40 a year, plus spares: an endless track for a 225 g rover that runs on painted boards, carpet and dry grit.

It runs round four wheels, given as (x tailward, height of the axle): drive wheel 22 mm at (60.5, 26.5), idler 21 mm at (−62.5, 26.5), road wheels 14 mm at (−48.5, 11) and (45, 11). The free wheels are 13 mm wide and have a central V groove, 7 mm wide at the rim, 2.4 deep, with 45 degree flanks. The drive wheel reaches 8.1 mm from the track's middle toward the hull and 5.7 outward. It has ten pockets of the same cross-section, 3.8 mm long at the rim and 2 at the root, and a groove 2.4 wide and 0.3 deep all round.

Frame plates stand 8 to 10.5 mm either side of the track's middle, 1.5 mm inside the free wheels' rims. On the hull side there is 11.5 mm of room from the middle. The ground is at height 0. Pull is 3.2 N rated and 11.8 N at stall.

Separate links would need a pin at every joint, so I print the loop in one piece, on its edge, in PETG. PETG holds its pitch under pull; it grips less than a soft filament.

The pitch is a tenth of the drive wheel's girth, 6.91 mm. The taut way round is 321 mm: 46 cleats make 318 and won't reach, so there are 47. The slack bows out in the rising runs.

The bows have radii of 25 mm in front and 27.5 mm behind. A 26 mm rear bow would meet its road wheel 0.33 mm ahead of the wheel's lowest point, so the path would double back there and two cleats would stand 6.24 mm apart instead of 6.91. With these bows the loop is 324.6 mm long, and every pitch 324.6 / 47 = 6.91 mm.

Three ribbons, 0.2 × 1.2 mm, join the cleats. Reliefs in the shoes free them over 6 mm, so they strain only 1.1 % round the idler. At stall they carry 11.8 / 0.72 = 16 MPa. A blocked track can set them, so it counts as a wearing part.

Lands 0.3 mm proud anchor the ribbons and keep them off the plates' edges. The lugs are 2 mm high and taper from 6 to 2 mm to follow the V. The cleats are 22 mm wide and 4 high, with a chevron ridge.

The model, in CadQuery:

```python
"""Track. Cleats and strands in one. x points to the tail, y up from the ground; the track's middle is on z = 0."""

import math
import cadquery as cq

AXLE_Z = 26.5  # height of the drive wheel's and the idler's axles
DRIVE_X, IDLER_X = 60.5, -62.5
ROAD_X = (-48.5, 45)
IDLER_D, ROAD_WHEEL_D = 21, 14
DRIVE_D = 22  # ten pitches of the track go round it
CLEATS, TRACK_W, CLEAT_H = 47, 22, 4
SHOE_L = 5
SHOE_T = 1.3  # thick enough at its edges to roof the strands' reliefs
RIDGE_W, RIDGE_R, CHEVRON, FLANK_H = 1.9, 0.6, 2.6, 2.4
LUG_T, LUG_W, LUG_H, LUG_R = 1.4, 6, 2, 0.5
STRAND_T, STRAND_W = 0.2, 1.2  # flat ribbons, thin enough for PETG to bend round the wheels
STRAND_Z = (-9.2, 0, 9.2)  # their middle lies on the shoes' inner face
RELIEF_H, RELIEF_W = 0.6, 2.4  # a strand bends freely in the shoes' reliefs, from one shoe's land to the next
LAND_L, LAND_W, LAND_H = 0.9, 1.6, 0.3  # the lands stand proud of the strands: they anchor them, and keep them off the plates' edges
FRONT_BOW_R, REAR_BOW_R = 25, 27.5  # the ring's own spring bows the rising runs outward; under 27.2 the rear one would double back at its road wheel
ROAD_Z = CLEAT_H + ROAD_WHEEL_D / 2
AXLES = [(IDLER_X, AXLE_Z), *((x, ROAD_Z) for x in ROAD_X)]


def toward(centre, distance, degrees):
    angle = math.radians(degrees)
    return centre[0] + distance * math.cos(angle), centre[1] + distance * math.sin(angle)


def both_sides(half):
    """A closed outline from its right half."""
    return [*half, *((-y, z) for y, z in reversed(half))]


def track_path(height=0):
    """The loop at this height above its inner face, in (x, y), from the top of the drive wheel forward and round."""
    drive = (DRIVE_X, AXLE_Z)
    end, idler, road = (d / 2 for d in (DRIVE_D, IDLER_D, ROAD_WHEEL_D))

    def bow(radius, a, ra, b, rb):
        """Centre of the arc that touches both wheels, and the angles at which it does."""
        da, db, d = radius - ra, radius - rb, math.dist(a, b)
        centre = toward(a, da, math.degrees(math.atan2(b[1] - a[1], b[0] - a[0]) + math.acos((da**2 + d**2 - db**2) / (2 * da * d))))
        return (centre, *(math.degrees(math.atan2(z - centre[1], x - centre[0])) % 360 for x, z in (a, b)))

    def line(start, stop):
        return cq.Edge.makeLine(cq.Vector(*start), cq.Vector(*stop))

    def arc(centre, radius, start, stop):
        return cq.Edge.makeCircle(radius + height, cq.Vector(*centre), cq.Vector(0, 0, 1), start, stop)

    top = math.degrees(math.acos((idler - end) / (DRIVE_X - IDLER_X)))
    front, leave_idler, meet_road = bow(FRONT_BOW_R, AXLES[0], idler, AXLES[1], road)
    rear, leave_road, meet_drive = bow(REAR_BOW_R, AXLES[2], road, drive, end)
    return cq.Wire.assembleEdges([
        line(toward(drive, end + height, top), toward(AXLES[0], idler + height, top)),
        arc(AXLES[0], idler, top, leave_idler),
        arc(front, FRONT_BOW_R, leave_idler, meet_road),
        arc(AXLES[1], road, meet_road, 270),
        line(toward(AXLES[1], road + height, 270), toward(AXLES[2], road + height, 270)),
        arc(AXLES[2], road, 270, leave_road),
        arc(rear, REAR_BOW_R, leave_road, meet_drive),
        arc(drive, end, meet_drive, 360 + top),
    ])


def cleat():
    """Its inner face on y = 0; -x is the way of travel."""
    # Chevron ridge, its point leading, with flanks that run down to the shoe's edges
    sections = []
    for z, x in ((-TRACK_W / 2, CHEVRON / 2), (0, -CHEVRON / 2), (TRACK_W / 2, CHEVRON / 2)):
        ridge = [(x + u, y) for u, y in both_sides([(RIDGE_W / 2, FLANK_H), (RIDGE_R, CLEAT_H)])]
        outline = [(SHOE_L / 2, 0), (SHOE_L / 2, SHOE_T), *ridge, (-SHOE_L / 2, SHOE_T), (-SHOE_L / 2, 0)]
        section = cq.Sketch().polygon([*outline, outline[0]]).vertices(">Y").fillet(RIDGE_R)
        sections.append(section.moved(cq.Location(cq.Vector(0, 0, z))))
    shoe = cq.Workplane("XY").placeSketch(*sections).loft(ruled=True)

    # Round-tipped lug for the drive wheel's pockets and the free wheels' grooves
    front_view = (
        cq.Workplane("YZ")
        .polyline([(0, -LUG_W / 2), (0, LUG_W / 2), (-LUG_H, LUG_W / 2 - LUG_H), (-LUG_H, LUG_H - LUG_W / 2)])
        .close()
        .extrude(LUG_T, both=True)
    )
    lug = (
        cq.Workplane("XY", origin=(0, -LUG_H / 2, 0))
        .box(LUG_T, LUG_H, LUG_W)
        .edges("|Z and <Y")
        .fillet(LUG_R)
        .intersect(front_view)
    )

    # Reliefs for the strands, on both sides of the land that holds them
    reliefs = (
        cq.Workplane("XY")
        .pushPoints([(way * (SHOE_L + LAND_L) / 2, 0, z) for way in (-1, 1) for z in STRAND_Z])
        .box(SHOE_L, 2 * RELIEF_H, RELIEF_W, combine=False)
    )
    lands = (
        cq.Workplane("XY")
        .pushPoints([(0, 0, z) for z in STRAND_Z])
        .box(LAND_L, 2 * LAND_H, LAND_W, combine=False)
    )
    return shoe.union(lug).cut(reliefs).union(lands)


path, one = track_path(), cleat().val()
places = [
    cq.Location(cq.Plane(path.positionAt(n / CLEATS), path.tangentAt(n / CLEATS) * -1, cq.Vector(0, 0, 1)))
    for n in range(CLEATS)
]
strand = cq.Solid.extrudeLinear(track_path(STRAND_T / 2), [track_path(-STRAND_T / 2)], cq.Vector(0, 0, STRAND_W))
strands = [strand.moved(cq.Location(cq.Vector(0, 0, z - STRAND_W / 2))) for z in STRAND_Z]
track = strands[0].fuse(*strands[1:], *(one.moved(place) for place in places)).clean()

result = cq.Workplane(obj=track)
```
